Design the bottom tray of a floor-standing steriliser; it carries the whole machine. We need 600 a year. Datum: cabinet centre at room-floor level; x right, y back, z up, in mm. Tray underside z 75, inside a cabinet skin 637.6 × 557.6.

Floor (x, y): M12 castor stems ±274, ±222; 30 mm square legs, 400 N each, x −52/208, y −220/190; M4 screws −217, y −210/−90/80, and 218/282, 110; 16 mm pipe 178, 250; welded 6.3 mm earth tab −280, −30.

Sides: M4 screws, y −130/170, z 95.

Back (x, z): M14 fittings 5, 185; −22, 125; 245, 185; 28 mm socket 78, 140; M20 gland −268, 116; M10 bush 125, 190; 4.2 mm tapping screws into a plate inside, −217, z 120/205; switch body 23 × 31 at −268, 180, with M3 screws 29 above and below.

A rear cover starts at z 215 and must overlap the tray. Floors get wet.

The legs stand inboard of the castors, so the tray works as a beam. Along the front, two 400 N legs between castors 548 mm apart bend it with 63 N·m. A flat strip 100 mm wide and 4 mm thick would see about 236 MPa, the yield of S235. With a 32 mm lip turned up along its edge it sees about 55 MPa. So I take 4 mm S235 sheet and turn up all four edges.

The back edge rises 150 mm instead of 32. It then holds every fitting and passes behind the rear cover by 10 mm. The tray measures 636.6 × 555.6 mm outside, which lets the cabinet slip over it.

The plain holes and the 24 × 32 mm switch window are laser-cut in the flat blank. The bends have a 4 mm inside radius, and the corners stay open, so the flanges fold without meeting. The M4 holes in floor and sides are threaded in the sheet. Powder coat keeps wet floors off the steel. The tray carries the mains switch, so its earth tab is welded on before coating and the tab's blade is masked to stay bare.

CAD program (OpenSCAD, mm):

```openscad
// Base.

$fn = 96;

WIDTH = 640;
DEPTH = 560;
FLOOR = 75;
SKIN = 1.2;
BASE_T = 4;
SIDE = WIDTH / 2;
REAR = DEPTH / 2;
BASE_TOP = FLOOR + BASE_T;
BASE_LIP = 32;
UPSTAND = 150;
// the cabinet's sides spring over the base; its front and back can't
BASE_SIDE = SIDE - SKIN - 0.5;
BASE_REAR = REAR - SKIN - 1;
CLEAR = 4.8;
CASTORS = [for (x = [-274, 274], y = [-222, 222]) [x, y]];
SKIRT_SCREWS = [for (y = [-130, 170]) [y, FLOOR + 20]];
AXIS = [78, -15];
PIPE_D = 16;
RELIEF_ANGLE = 90;
RELIEF_R = 265;
BLOW_X = 100;
DRAIN_Z = 140;
PLATE_X = -235;
PLATE_FEET = [-210, -90, 80];
PLATE_TIES = [120, 205];
CUT_OUT = [125, 190];
MAINS_X = -268;
GLAND_Z = 116;
BREAKER_Z = 180;
BREAKER_HOLES = 58;
BULKHEADS = [[5, 185], [-22, 125], [245, 185]];  // slow exhaust, overflow, purge
PUMP = [250, 110];
PUMP_HOLES = 64;

RELIEF_AT = AXIS + RELIEF_R * [cos(RELIEF_ANGLE), sin(RELIEF_ANGLE)];
FLOOR_SCREWS = concat(
    [for (y = PLATE_FEET) [PLATE_X + 18, y]],
    [for (s = [-1, 1]) [PUMP[0] + s * PUMP_HOLES / 2, PUMP[1]]]
);

r = BASE_T;         // inside of the bends
bend = r + BASE_T;  // outside of the bends
eps = 0.1;

function arc(centre, radius, from, to, steps = $fn / 4) =
    [for (i = [0 : steps])
        let (a = from + (to - from) * i / steps)
        centre + radius * [cos(a), sin(a)]];

// The section of a sheet that is bent up at both ends.
module strip(half, left, right) {
    a = [-(half - bend), FLOOR + bend];
    b = [half - bend, FLOOR + bend];
    polygon(concat(
        [[-half, FLOOR + left]],
        arc(a, bend, 180, 270),
        arc(b, bend, 270, 360),
        [[half, FLOOR + right], [half - BASE_T, FLOOR + right]],
        arc(b, r, 360, 270),
        arc(a, r, 270, 180),
        [[-half + BASE_T, FLOOR + left]]
    ));
}

// Holes down through the floor, at each (x, y).
module drill_floor(d, places)
    for (p = places)
        translate([p[0], p[1], FLOOR - eps])
            cylinder(d = d, h = BASE_T + 2 * eps);

// Holes through the rear upstand, at each (x, z).
module drill_rear(d, places)
    for (p = places)
        translate([p[0], REAR, p[1]])
            rotate([90, 0, 0])
                cylinder(d = d, h = 10);

// Holes through both side lips, at each (y, z).
module drill_sides(d, places)
    for (p = places)
        translate([-SIDE, p[0], p[1]])
            rotate([0, 90, 0])
                cylinder(d = d, h = WIDTH);

difference() {
    union() {
        rotate([90, 0, 0])
            linear_extrude(height = 2 * (BASE_REAR - bend), center = true)
                strip(BASE_SIDE, BASE_LIP, BASE_LIP);
        rotate([90, 0, 90])
            linear_extrude(height = 2 * (BASE_SIDE - bend), center = true)
                strip(BASE_REAR, BASE_LIP, UPSTAND);
    }

    drill_floor(13, CASTORS);
    drill_floor(4, FLOOR_SCREWS);
    drill_floor(PIPE_D + 4, [RELIEF_AT + [BLOW_X, 0]]);
    drill_sides(4, SKIRT_SCREWS);

    drill_rear(14.5, BULKHEADS);
    drill_rear(30, [[AXIS[0], DRAIN_Z]]);
    drill_rear(20.4, [[MAINS_X, GLAND_Z]]);
    drill_rear(10.4, [CUT_OUT]);
    drill_rear(CLEAR, [for (z = PLATE_TIES) [PLATE_X + 18, z]]);
    drill_rear(3.5, [for (s = [-1, 1]) [MAINS_X, BREAKER_Z + s * BREAKER_HOLES / 2]]);
    translate([MAINS_X, BASE_REAR, BREAKER_Z])
        cube([24, 10, 32], center = true);
}
```
